This fastener is the axle of a small catch on hand pliers. The catch must turn with steady drag for the tool's life, and nobody will ever adjust it.

- Fixed for good in a hardened steel arm, 2.5 mm thick, through a 2.6 mm hole.
- Carries the catch: 1 mm plate with a 3.3 mm hole.
- Carries a curved spring washer, 3.2 × 6.3 × 0.2 mm, 0.68 mm high free, which gives the wanted 15 N at 0.5 mm.
- A moving arm comes within 3.5 mm of the centre; nothing above the catch may reach that far.
- Side load at the catch: 660 N.
- Yearly quantity: 50,000.

The drag must come out right without adjustment, so a shoulder sets it. The shoulder is 3.1 mm across and 1.5 mm high: 1 mm for the catch and 0.5 mm for the washer at its working height. It stands on the arm, and fixing the rivet cannot squeeze the catch.

I head the rivet from soft C10C, which also lets its end be formed cold. A 2.5 mm shank passes through the arm. Its end is hollow, with a 1.6 mm bore, and is rolled over to 3.9 mm on the back. Rolling a hollow end takes less force than upsetting a solid one, so the shank hardly swells.

At the arm's face the shank is still solid and shears at 660 / 4.9 mm² = 134 MPa. The domed head is 6 mm across, a 3 mm radius, so it stays 0.5 mm clear of the moving arm while it covers the washer's crown.

The part in FreeCAD (millimetres):

```python
"""Latch rivet. Its shoulder stands on z = 0 and carries latch and washer."""

import FreeCAD as App
import Part
from FreeCAD import Vector

ARM_T = 2.5
LATCH_T = 1
RIVET_HEAD_D, RIVET_HEAD_H, RIVET_RIM = 6, 1.8, 0.3
RIVET_D = 3.1
WASHER_GAP = 0.5
RIVET_NECK = LATCH_T + WASHER_GAP
RIVET_TAIL = (2.5, 1.6, 3.9, 0.55)
TAIL_SINK, CURL_R = 0.6, 0.4


def domed_head(d, height, rim):
    rise = height - rim
    radius = (d * d / 4 + rise * rise) / (2 * rise)
    ball = Part.makeSphere(radius, Vector(0, 0, height - radius))
    return Part.makeCylinder(d / 2, 2 * height).common(ball)


def set_tail(sizes):
    """A shank from z = 0 through the rear arm, its hollow end rolled over on the back."""
    shank, bore, curl = (d / 2 for d in sizes[:3])
    back = -ARM_T - sizes[3]
    end = Vector(0, 0, back)
    tail = Part.makeCylinder(shank, ARM_T, Vector(0, 0, -ARM_T))
    tail = tail.fuse(Part.makeCylinder(curl, sizes[3], end))
    tail = tail.cut(Part.makeCylinder(bore, sizes[3] + TAIL_SINK, end)).removeSplitter()
    rims = [e for e in tail.Edges if all(abs(v.Z - back) < 1e-6 for v in e.Vertexes)]
    return tail.makeFillet(CURL_R, rims)


neck = Part.makeCylinder(RIVET_D / 2, RIVET_NECK)
head = domed_head(RIVET_HEAD_D, RIVET_HEAD_H, RIVET_RIM).translated(Vector(0, 0, RIVET_NECK))
result = neck.multiFuse([head, set_tail(RIVET_TAIL)]).removeSplitter()
Part.show(result)
```
